A small plug-in circuit board holds one floor sensor of a line-following toy car. Its parts hang underneath.

Sizes in mm, seen from the parts side, from the middle pin of its main connector; x forward, y toward the car's flank:

- Main connector: three 0.64 square pins along y, pitch 2.5, at x 0. Body from x -3.4 to 2.4, y ±5.
- Cable socket: three 0.64 pins along x, pitch 2.5, middle one at (7.7,0.5). Body 9.9 long, its mouth at y -7.1 and open toward -y.
- LED at (4.7,8) and phototransistor at (4.7,14.2): two legs each, 0.45 x 0.5, 2.54 apart along x. A 4 mm sleeve surrounds the phototransistor.
- The board also plugs into the opposite side's connector, where the car's centre line lies at y 18.8. A mirrored twin then sits beyond that line, and the two must not touch.
- The car's nose ends at x 13.7.
- Indoor use; 10,000 a year.

The connectors and the two optical parts set most of this board. It is FR4, 1.6 mm thick, drilled and routed.

It measures 16.6 × 25.2 mm. The inner edge, at y -7, lies level with the mouth of the cable socket, so a plug enters freely. The outer edge stops at y 18.2. That leaves 2 mm beyond the sleeve, and 1.2 mm between the two boards when they are swapped and sit side by side. The front edge, at x 13.3, stays inside the car's nose.

The connector pins get 1.0 mm holes and the optical legs 0.9 mm, both a little over the diagonal of the lead. Corners are rounded to 1 mm, and one outer corner is cut off by 3.5 mm.

The model, in CadQuery:

```python
"""Right sensor board."""

import cadquery as cq

BOARD_T = 1.6
CORNER_R = 1
XH_PITCH, XH_HOLE = 2.5, 1
SENSOR_BOARD_X, SENSOR_BOARD_Y, SENSOR_CUT = (-3.3, 13.3), (-7, 18.2), 3.5
SIDE_SOCKET_AT, LAMP_AT, EYE_AT = (7.7, 0.5), (4.7, 8), (4.7, 14.2)
OPTO_PITCH = 2.54
OPTO_HOLE = 0.9


def pin_row(ways, pitch):
    return [(k - (ways - 1) / 2) * pitch for k in range(ways)]


def sensor_board_outline(out):
    """Parts side up; out is the sign of y toward the car's flank."""
    (x0, x1), (y0, y1) = SENSOR_BOARD_X, SENSOR_BOARD_Y
    corners = [(x0, y0), (x1, y0), (x1, y1), (x0 + SENSOR_CUT, y1), (x0, y1 - SENSOR_CUT)]
    points = [(x, out * y) for x, y in corners[::out]]
    return cq.Sketch().polygon(points + points[:1]).vertices().fillet(CORNER_R)


socket_pins = [(0, y) for y in pin_row(3, XH_PITCH)] + [
    (SIDE_SOCKET_AT[0] + x, SIDE_SOCKET_AT[1]) for x in pin_row(3, XH_PITCH)
]
opto_pins = [(x + u, y) for x, y in (LAMP_AT, EYE_AT) for u in pin_row(2, OPTO_PITCH)]

board = (
    cq.Workplane("XY")
    .placeSketch(sensor_board_outline(1))
    .extrude(BOARD_T)
    .faces(">Z")
    .workplane(origin=(0, 0, BOARD_T))
    .pushPoints(socket_pins)
    .hole(XH_HOLE)
    .pushPoints(opto_pins)
    .hole(OPTO_HOLE)
)

result = board
```
